A child flicks this propeller with a finger, and it should spin freely on a toy quadcopter. Each toy has four, so we need 120,000 a year.

Take the top of the fixed hub as z = 0 and its centre as the axis. The hub is 16 mm across, with an opening 9.6 mm square that a flush bar, 3.2 mm wide, crosses. A rigid pin, 5 mm across, rises from the bar. Along the bar its foot is 6.9 mm across up to z = 2 and tapers to 5 mm at z = 3. On two opposite sides it has rigid barbs, 6.9 mm across, with flat undersides at z = 9.4 and tops at z = 12. A guard ring, 62 mm inside, surrounds it up to z = 8.

It is pressed on from above once and must then hold a 90 N pull along the pin. Children will also lift it by a blade, and drop the toy.

The pin is rigid, so the spring has to be in the propeller. Impact-grade PP, injection moulded, can give the strain and needs no other piece.

Four fingers, 7 mm long and 1.2 mm thick, narrow from a 7.2 mm bore to 5.3 mm at their tips. Each springs 0.8 mm over the barbs, then stands under them with 0.4 mm of end play. A finger is a quarter of a ring, so its inner edges lie 1.1 mm from its neutral axis. As the tips pass the barbs, these edges stretch at the root by 3 × 1.1 × 0.8 / 7², about 5%, which impact-grade PP can take once. About 6 mm² bears, so 90 N gives 15 MPa. A ring-shaped gap round the fingers lets them spread, and is open at the top so the mould needs no slides.

The propeller stands on a 9 mm face, which keeps friction at a small radius. Round it, a sleeve's rim runs 0.2 mm above the hub. When a blade is lifted, that rim lands on the hub and spares the pin from bending.

Three round-ended blades sweep 58 mm, 2 mm clear of the guard. They are hollow underneath, with 1.2 mm walls, and have no pitch, as nothing has to fly.

The model, in build123d:

```python
"""Propeller."""

import functools
import itertools
import math
from build123d import *

PLAY = 0.3
DRAFT, FINE_DRAFT = 1.5, 0.6  # of the cap's side; of the ribs in it
PIN_D, THRUST_D, CAP_D = 5, 9, 18.5
BARB_D = 6.9
PIN_CHAMFER = 0.4
FINGER_FOOT, FINGER_TOP, FINGER_T, FINGER_GAP = 2, 9, 1.2, 1
CAP_H, CAP_R, CAP_RIB_T, CAP_RIB_PITCH = 10, 2.5, 0.9, 6.6
SLEEVE_T, SLEEVE_LIFT = 1, 0.2  # its rim runs just clear of the hub
PROP_WALL, PROP_LIFT = 1.2, 2
BLADE_LINE = [(5, 0.5), (7, -2.5), (12, -4), (18, -4.5), (24, -4), (27.5, -2.5), (29, 0.5), (27.3, 3.8), (23, 6), (18, 7), (12, 6.3), (7, 4)]
BLADE_MIDDLE, BLADE_L, BLADE_W = (17, 1.3), 24, 11.5
BLADE_H, BLADE_SLOPE = 4.5, 0.15  # at its middle, and rising toward the cap


def tan(degrees):
    return math.tan(math.radians(degrees))


def mirrored(half):
    """The points of a symmetric section, from those on its right side."""
    return half + [(-u, v) for u, v in half[::-1] if u]


def smooth(points, guide):
    """A face inside a closed spline; faces that share a guide loft without twist."""
    points = [Vector(p) for p in points]
    steps = [(Vector(b) - Vector(a)).length for a, b in zip(guide, guide[1:] + guide[:1])]
    start = (points[1] - points[-1]) / (steps[0] + steps[-1])
    edge = Edge.make_spline(points + points[:1], [start, start], parameters=[0, *itertools.accumulate(steps)], scale=False)
    return Face(Wire([edge]))


def blade(inset):
    """A round-backed blade along +x, or the hollow under it."""
    cx, cy = BLADE_MIDDLE
    sections = []
    for angle in map(math.radians, (0, 25, 45, 62, 78)):
        narrower = BLADE_W - (BLADE_W - 2 * inset) * math.cos(angle)
        points = [(cx + (x - cx) * (1 - narrower / BLADE_L), cy + (y - cy) * (1 - narrower / BLADE_W)) for x, y in BLADE_LINE]
        sections.append(smooth([(x, y, PROP_LIFT - inset / 20 + (BLADE_H + (cx - x) * BLADE_SLOPE - inset) * math.sin(angle)) for x, y in points], BLADE_LINE))
    with BuildPart() as part:
        loft(sections)
    return part.part


def cap(inset):
    """The propeller's round middle, or the hollow under it."""
    base, top = PROP_LIFT - inset / 20, PROP_LIFT + CAP_H - inset
    with BuildPart() as part:
        with BuildSketch(Plane.XZ) as section:
            Polygon((0, base), (CAP_D / 2 - inset, base), (CAP_D / 2 - inset - CAP_H * tan(DRAFT), top), (0, top), align=None)
            fillet(section.vertices().sort_by_distance((CAP_D / 2, top))[0], CAP_R - inset)
        revolve(axis=Axis.Z)
    return part.part


@functools.cache
def make_propeller():
    """Stands on its thrust face, at z = 0. Four fingers spring over the pin's barbs, and then run on the pin under them."""
    bore, tip, top = (BARB_D + PLAY) / 2, (PIN_D + PLAY) / 2, PROP_LIFT + CAP_H
    moat, lean = bore + FINGER_T + FINGER_GAP, CAP_H * tan(1)
    with BuildPart() as room:
        add(cap(PROP_WALL))
        # Ribs that carry each blade's sides on to the sleeve
        with BuildSketch(Plane.XY.offset(top)):
            with PolarLocations(0, 3):
                with Locations(*[(CAP_D / 3, BLADE_LINE[0][1] + way * CAP_RIB_PITCH / 2) for way in (1, -1)]):
                    Rectangle(CAP_D / 3, CAP_RIB_T + lean)
        extrude(amount=-CAP_H, taper=FINE_DRAFT, mode=Mode.SUBTRACT)
        with PolarLocations(0, 3):
            add(blade(PROP_WALL))
    with BuildPart() as fingers:
        with BuildSketch(Plane.XZ):
            Polygon((bore, FINGER_FOOT), (bore + FINGER_T, FINGER_FOOT), (tip + FINGER_T, FINGER_TOP), (tip, FINGER_TOP), align=None)
        revolve(axis=Axis.Z)
        for plane in (Plane.XZ, Plane.YZ):
            with BuildSketch(plane):
                Polygon(mirrored([(FINGER_GAP / 2 - lean / 2, FINGER_FOOT), (FINGER_GAP / 2, FINGER_TOP)]), align=None)
            extrude(amount=moat, both=True, mode=Mode.SUBTRACT)
    with BuildPart() as part:
        add(cap(0))
        with PolarLocations(0, 3):
            add(blade(0))
        add(room.part, mode=Mode.SUBTRACT)
        # Sleeve, with the floor that the fingers stand on. When a blade is lifted, its rim comes down on the hub and spares the pin
        with BuildSketch(Plane.XZ):
            Polygon((0, 0), (THRUST_D / 2, 0), (THRUST_D / 2 + SLEEVE_LIFT, SLEEVE_LIFT), (moat + SLEEVE_T, SLEEVE_LIFT), (moat + SLEEVE_T + lean, top - PROP_WALL / 2),
                    (0, top - PROP_WALL / 2), align=None)
        revolve(axis=Axis.Z)
        with BuildSketch(Plane.XZ):
            Polygon((0, 0), (bore + PIN_CHAMFER / 2, 0), (bore, PIN_CHAMFER), (bore, FINGER_FOOT), (moat, FINGER_FOOT), (moat + lean, top), (0, top), align=None)
        revolve(axis=Axis.Z, mode=Mode.SUBTRACT)
        add(fingers.part)
    return part.part


result = make_propeller()
```
